Five screw feeders, about 17 kg each, stand on a cabinet 1,750 mm long and 480 mm deep. Design its top. x is from the left end, y from the middle, + to the back.

- The frame is 40 mm tube round the edge and across the middle. M8 threads at x = 20, 875 and 1,730, y = ±220.
- Feeders centre on x = 190, 535, 880, 1,225 and 1,570. Each has four 50 mm feet, 135 mm to either side, at y = -155 and +190.
- Each feeder's 7 mm cable and 6 mm hose come up 50 mm left of its centre at y = +70, in a grommet for a 24 mm hole.
- Cable looms drop in at x = 180 and 930, 39 mm wide, between y = -145 and -72.
- An M4 earth screw at x = 1,000, y = -75.

20 a year.

Each foot carries only about 42 N, and the feet stand close to the long tubes: the rear ones partly on top of them, the front ones 45 mm inside. A flat 3 mm sheet of S235 is enough, with no folds or stiffeners.

It covers the full 1,750 x 480 mm frame and is held by six M8 screws in 9 mm holes. The two loom openings are 50 x 130 mm. That leaves room round the 39 mm loom for a rubber edge trim, and 4 mm corner radii let the trim follow the edge.

Five 24 mm holes take the feeder grommets, and one hole is tapped M4 for the earth. Everything else is a laser cut in one sheet, which is then painted like the cabinet.

The part in build123d (millimetres):

```python
"""Rear top."""

from build123d import *

UP = (0, 0, 1)
RIGHT = (1, 0, 0)
BACK = (0, 1, 0)
BOTH = (-1, 1)
CLEAR = {3: 3.4, 4: 4.5, 5: 5.5, 6: 6.6, 8: 9, 10: 11}  # ISO 273 clearance holes
SINK = {4: 8, 5: 9.5, 6: 11, 10: 17.5}  # counterbores for ISO 4762 heads


def span(size, middle=0):
    return middle - size / 2, middle + size / 2


DECK_W = 600
REAR_L = 1750
REAR_W = 480
REAR_T = 3
REAR_GAP = 5
TUBE = 40
TUBE_R = 4
REAR_Y = DECK_W / 2 + REAR_GAP + REAR_W / 2
REAR_EARTH = (1000, 470)
CABLE_CUT, CABLE_CUT_X, CABLE_CUT_Y = (50, 130), (180, 930), 415
REAR_SCREWS = [(x, side * (REAR_W - TUBE) / 2) for x in (TUBE / 2, REAR_L / 2, REAR_L - TUBE / 2) for side in BOTH]
FEEDER_X = [190 + 345 * k for k in range(5)]
FEEDER_Y = 375
SUPPLY_WAY = (-50, 240)


def at(x, y, z, way=UP, across=None):
    """A place whose z points along way."""
    return Location(Plane((x, y, z), x_dir=across or (BACK if abs(Vector(way).X) > 0.01 else RIGHT), z_dir=way))


def holes(points, d, depth, way=UP, lead=0, pointed=False, mode=Mode.SUBTRACT):
    """Holes whose mouths face way."""
    down = (Align.CENTER, Align.CENTER, Align.MAX)
    with Locations(*[at(*point, way) for point in points]):
        Cylinder(d / 2, depth, align=down, mode=mode)
        if lead:
            Cone(d / 2, d / 2 + lead, lead, align=down, mode=mode)
        if pointed:
            with Locations((0, 0, -depth)):
                Cone(0, d / 2, 0.3 * d, align=down, mode=mode)


def screw_holes(points, size, depth, way=UP, sunk=0):
    holes(points, CLEAR[size], depth, way)
    if sunk:
        holes(points, SINK[size], sunk, way)


def rounded_face(corners):
    """A face from (u, v) or (u, v, radius) corners."""
    face = Face(Wire.make_polygon([corner[:2] for corner in corners]))
    for u, v, radius in (corner for corner in corners if len(corner) == 3):
        face = face.fillet_2d(radius, [face.vertices().sort_by_distance((u, v, 0))[0]])
    return face


def prism(plane, corners, limits, mode=Mode.ADD):
    """An outline on plane, extruded between two heights above it."""
    extrude(plane.offset(limits[0]) * rounded_face(corners), limits[1] - limits[0], dir=plane.z_dir, mode=mode)


def window(plane, middle, size, radius, limits, mode=Mode.SUBTRACT):
    (u0, u1), (v0, v1) = span(size[0], middle[0]), span(size[1], middle[1])
    prism(plane, [(u0, v0, radius), (u1, v0, radius), (u1, v1, radius), (u0, v1, radius)], limits, mode)


with BuildPart() as top:
    window(Plane.XY, (REAR_L / 2, 0), (REAR_L, REAR_W), TUBE_R, (-REAR_T, 0), Mode.ADD)
    screw_holes([(x, y, 0) for x, y in REAR_SCREWS], 8, REAR_T)
    for x in CABLE_CUT_X:
        window(Plane.XY, (x, CABLE_CUT_Y - REAR_Y), CABLE_CUT, TUBE_R, (-REAR_T, 0))
    holes([(x + SUPPLY_WAY[0], FEEDER_Y + SUPPLY_WAY[1] - REAR_Y, 0) for x in FEEDER_X], 24, REAR_T)
    holes([(REAR_EARTH[0], REAR_EARTH[1] - REAR_Y, 0)], 4, REAR_T)

result = top.part
```
